- Job: carries the hinge of a pole-mounted fuse cutout from the lower end of its porcelain insulator.
- Datum: axis of the hinge's vertical M10 bolt, at the face where the hinge seats from below. x points away from the insulator, z up.
- Porcelain socket: mouth centred at x = -36.7, z = 11.9. It runs inward and 25° upward, 58 mm deep, 26 wide and 21 high, with grooved walls. Portland mortar fills the space left.
- Hinge: a lug 28 mm wide and 9 high, with its face at x = 17.3, squares itself on the end of this part.
- Bolt: 14 mm of its length is left for this part; a 23 mm washer and the nut sit on top.
- Load: when the fuse holder falls open, a blow of 145 N m in the x-z plane.
- Outdoors, in rain and ice.
- 20,000 a year.

The blow decides the section. Where the rod leaves the mortar, 16.5 mm of diameter gives 441 mm³, so 145 N m makes 329 MPa. S355 just takes that; a 16 mm rod would reach 361.

A round root and a flat seat, joined at a 25° knee, suit drop forging: the parting follows the knee, and the flat's sides get 6° of draft. At 20,000 a year the dies pay.

The root is 55 mm long in the 58 mm socket. Three scallops on each side, 5 mm in radius, key it against pull and twist, and its chisel end still leaves the dies. The mortar is at least 2 mm thick all round.

The flat is 28 mm wide, like the hinge's lug, and 12 thick, within the bolt's 14. It ends 17 mm beyond the bolt, which leaves the lug 0.3 mm of play. The 11 mm bolt hole is drilled. Paint protects the part outdoors.

CAD program (OpenSCAD, mm):

```openscad
// Lower insert, drawn upside down: z points down here. The origin is the knee, at half the flat's thickness,
// which is x = -24, z = 6 from the brief's datum. END_KNEE_X and LOWER_BOLT_X count from the insulator's axis.

$fn = 96;

ROOT_LENGTH = 55;
// the root bends toward the insulator's core; 11 to 35 of porcelain lies between its socket and the insulator's lower end
END_KNEE_X = 45;
END_KNEE = 14;
END_SLANT = 25;
ROD_D = 16.5;
FLAT_T = 12;
FLAT_W = 28;
LOWER_FLAT_END = 17;
FORGE_DRAFT = 6;
LOWER_BOLT_X = 69;
BOLT_HOLE = 11;
eps = 0.1;

// An insert's rod along x, cemented where x < 0; the scallops key it against pull and twist.
module root(reach) {
    tip_r = 3;
    tip_length = 6;
    round_r = 4;
    slope = atan((ROD_D / 2 - tip_r) / tip_length);
    round_x = reach - round_r * tan(slope / 2);

    difference() {
        rotate([0, 90, 0])
            rotate_extrude()
                polygon(concat(
                    [[0, -ROOT_LENGTH], [0, reach + tip_length], [tip_r, reach + tip_length]],
                    [for (i = [0:12]) let (a = slope * (1 - i / 12))
                        [ROD_D / 2 - round_r + round_r * cos(a), round_x + round_r * sin(a)]],
                    [[ROD_D / 2, -ROOT_LENGTH]]
                ));

        for (i = [-1:1], side = [-1, 1])
            translate([-ROOT_LENGTH / 2 + 11 * i, 0, side * (ROD_D + 6) / 2])
                rotate([90, 0, 0])
                    cylinder(r = 5, h = 2 * ROD_D, center = true);

        // chisel end, which leaves the dies
        translate([-ROOT_LENGTH, 0, 0])
            rotate([90, 0, 0])
                linear_extrude(2 * ROD_D, center = true)
                    polygon([[0.5, 0], [6, 9], [-1, 9], [-1, -9], [6, -9]]);
    }
}

// A corner of the flat, of radius r at the parting plane, drafted and rounded to both faces.
module flat_corner(r, edge_r = 1.5) {
    z = FLAT_T / 2 - edge_r;
    x = r - z * tan(FORGE_DRAFT) - edge_r / cos(FORGE_DRAFT);
    steps = 12;
    arc = [for (i = [0:steps]) let (a = FORGE_DRAFT + (90 - FORGE_DRAFT) * i / steps)
        [x + edge_r * cos(a), z + edge_r * sin(a)]];

    rotate_extrude()
        polygon(concat(
            [[0, -FLAT_T / 2]],
            [for (i = [steps:-1:0]) [arc[i][0], -arc[i][1]]],
            [[r, 0]],
            arc,
            [[0, FLAT_T / 2]]
        ));
}

// The forging; its flat lies along x from the knee.
module end_insert(bolt_x, beyond) {
    end = bolt_x + beyond - END_KNEE_X;

    hull()
        for (side = [-1, 1]) {
            translate([-1 + 10, side * (FLAT_W / 2 - 10), 0]) flat_corner(10);
            translate([end - 4, side * (FLAT_W / 2 - 4), 0]) flat_corner(4);
        }

    rotate([0, -END_SLANT, 0])
        translate([-END_KNEE, 0, 0])
            root(END_KNEE);
}

difference() {
    end_insert(LOWER_BOLT_X, LOWER_FLAT_END);
    translate([LOWER_BOLT_X - END_KNEE_X, 0, 0])
        cylinder(d = BOLT_HOLE, h = FLAT_T + 2 * eps, center = true);
}
```
